A robot's depth camera should watch three fingertips from outside the hand. Datum: the tool flange's face on its axis, with the hand toward −z.
- The part is clamped between the flange and a 72 mm plastic palm. The flange has a step 62.96 mm wide and 1.5 mm high, and is 75 mm across behind it.
- Four M6 screws in 8 mm steel sleeves pass on a 50 mm circle at 45°. A 6 mm dowel stands at x = 25 and should stay in this part.
- A hexagon nut, 10 mm across flats, lies on the axis and must not turn.
- The fingers stand on a 36 mm radius at 60°, 180° and 300°. Servos on their sides narrow the gaps at 120° and 240°, but not the one at 0°. Their tips are at z = −191.
- Camera: 42 × 42 × 23 mm, 60 g, two M3 holes 20 mm apart in its back. Its plug, 7 × 16 × 22 mm, leaves the edge nearest the hand.
- Indoors; 50 a year.

The widest gap to look through is at 0°, between two fingers, so the arm runs out along +x. The head is tilted by 32°. The camera then sits about 145 mm off the axis and looks down at the fingertips.

Everything is 4 mm PETG, printed solid with the flange side down, so that the layers run along the arm. Only the rim lies on the bed: the disc and the arm, 1.2 mm above it, and the tilted head are printed on support, and the face that seats on the flange is then cleaned flat. It needs no tooling and can be reprinted for another view. A low rim fits over the flange's step. The hexagon hole holds the nut, and the dowel's hole is reamed tight.

The arm is 30 mm wide. A slot of 26 × 17.5 mm in front of the head lets the plug and its cable through, and leaves 6 mm on each side. The head is 46 × 42 mm, about the camera's own size.

At 108 mm from the palm's edge, the camera's 0.6 N bends the slotted arm by about 0.9 mm. With the weight of plug, head and arm it is about 1.1 mm. The stress is negligible, but the camera's aim shifts a little with the hand's attitude.

The part in build123d (millimetres):

```python
"""Camera bracket."""

import math
from build123d import *

M3_CLEAR = 3.4
PRESS = 0.02
TOOL_D = 75
TOOL_PCD = 50
TOOL_ANGLES = (45, 135, 225, 315)
TOOL_PILOT_D = 63
TOOL_PILOT_H = 1.5
TOOL_PIN_D = 6
BRACKET_T, BRACKET_W, BRACKET_REACH, BRACKET_TILT, BRACKET_HEAD, BRACKET_SLOT = 4, 30, 131, 32, (46, 42), (26, 17.5)
HUB_NUT_FLATS = 10
SLEEVE_HOLE_D = 8.2
CAMERA_SCREWS = 20


def around(diameter, angles):
    return [(diameter / 2 * math.cos(math.radians(a)), diameter / 2 * math.sin(math.radians(a))) for a in angles]


def discs(points, diameter, z=0):
    return Sketch([Face(Wire.make_circle(diameter / 2, Plane((x, y, z)))) for x, y in points])


def slab(x=(-200, 200), y=(-200, 200), z=(-300, 300)):
    return Solid.make_box(x[1] - x[0], y[1] - y[0], z[1] - z[0], Plane((x[0], y[0], z[0])))


CAMERA_HEAD = Pos(BRACKET_REACH, 0, -BRACKET_T) * Rot(0, BRACKET_TILT, 0) * Pos(BRACKET_HEAD[0] / 2, 0, 0)  # middle of the tilted head's underside

with BuildPart() as bracket:
    extrude(discs([(0, 0)], TOOL_D, -BRACKET_T), BRACKET_T + TOOL_PILOT_H - 0.3)
    extrude(discs([(0, 0)], TOOL_PILOT_D + 0.3), TOOL_PILOT_H, mode=Mode.SUBTRACT)
    add(slab((TOOL_PILOT_D / 2, BRACKET_REACH + BRACKET_T * math.sin(math.radians(BRACKET_TILT))), (-BRACKET_W / 2, BRACKET_W / 2), (-BRACKET_T, 0)))
    with BuildSketch(Plane(CAMERA_HEAD)):
        RectangleRounded(*BRACKET_HEAD, 2)
    extrude(amount=BRACKET_T)
    extrude(CAMERA_HEAD * discs(around(CAMERA_SCREWS, (0, 180)), M3_CLEAR), BRACKET_T, mode=Mode.SUBTRACT)
    with BuildSketch():  # for the camera's plug and cable
        with Locations((BRACKET_REACH - 5 - BRACKET_SLOT[0] / 2, 0)):
            RectangleRounded(*BRACKET_SLOT, 2)
    extrude(amount=-BRACKET_T, mode=Mode.SUBTRACT)
    extrude(discs(around(TOOL_PCD, TOOL_ANGLES), SLEEVE_HOLE_D), -BRACKET_T, mode=Mode.SUBTRACT)
    extrude(discs(around(TOOL_PCD, [0]), TOOL_PIN_D - 2 * PRESS), -BRACKET_T, mode=Mode.SUBTRACT)  # reamed; it grips the dowel
    with BuildSketch():  # keeps the nut on the axis from turning
        RegularPolygon(HUB_NUT_FLATS / 2 + 0.1, 6, major_radius=False)
    extrude(amount=-BRACKET_T, mode=Mode.SUBTRACT)

result = bracket.part
```
